The deck closes the rear of a server lift's welded steel base and carries the hoist. Datum: lift centreline (x), front face of the rear frame tube (y, forward), top of that tube (z).

- Side rails: inner faces 530 mm apart, tops at z 0. A cross tube lies at y 178 to 218, its top at z −6.
- Nothing below the equipment may stand above z 0. A column cover starts at y 248.
- Winch on top: four M8 bolts from below, at x −42 and 48, y 92 and 168. Its rope pulls up at y 163 with 4 kN at most.
- Charger: M5 screws from above at x 215, y 31 and 165. Earth screw: M5 at x 140, y 232.
- Brake pedal brackets hang below at x −24 and 80, y 115 to 177, and push up with 1.5 kN in all. A hard foot on the pedal also drives them rearwards with 4.0 kN in all, at z −53.
- Indoor use; 400 a year.

The deck has to pass a 4 kN upward pull into the frame and stay flush with it. I use one S235 plate, 530 × 246 × 6 mm, laser-cut, welded in and powder-coated with the base. Six millimetres fills the step between the cross tube and the frame's top.

The rope pulls close to the front bolts, so they take (163 − 92) / 76 = 93% of it, 3.7 kN. They sit only 10 mm from the cross tube. That is 37 Nm on at least 90 mm of plate width, about 70 MPa. A hard foot on the brake bends the plate more: 4.0 kN × 47 mm puts 94 Nm into it at each of the two pedal brackets, on roughly 100 mm of width, or about 160 MPa. Both can come at once, as the brake may be stamped on with a load on the rope. The brake's own push, 18 mm from the cross tube, then adds 1.5 kN × 18 mm = 27 Nm. Together that is 37 + 27 + 2 × 94 = 252 Nm on roughly 200 mm of width, or about 210 MPa. S235 yields at 235 MPa, so it bears this without ribs, but with only a tenth to spare.

The winch bolts get 9 mm clearance holes. The charger and earth screws are tapped straight into the plate, which gives seven turns of M5 and saves nuts under the deck. Plain S235 also lets the brake's brackets be welded on wherever they fall.

The model, in OpenSCAD:

```openscad
// Deck. Here y starts at the rear face of the rear frame tube, 40 mm behind the brief's datum.

$fn = 96;

CLEAR_8 = 9;

FRAME_TUBE = [40, 80, 3];
INSIDE = 265;
DECK_T = 6;
TRACK_Y = 410;
STEP_Y = -116;
BACK_T = 6;
BACK_Y = TRACK_Y + STEP_Y - BACK_T;
WINCH = [3, 170];
CHARGER = [215, 138];
WINCH_BOLTS = [for (x = [-45, 45], y = [-38, 38]) WINCH + [x, y]];
CHARGER_SEATS = [for (y = [-67, 67]) CHARGER + [0, y]];
EARTH = [140, 272];

module holes(points, d) {
    for (p = points)
        translate(p)
            circle(d = d);
}

translate([0, 0, -DECK_T])
    linear_extrude(DECK_T)
        difference() {
            translate([-INSIDE, FRAME_TUBE[0]])
                square([2 * INSIDE, BACK_Y - 2 - FRAME_TUBE[0]]);
            holes(WINCH_BOLTS, CLEAR_8);
            holes(concat(CHARGER_SEATS, [EARTH]), 5);
        }
```
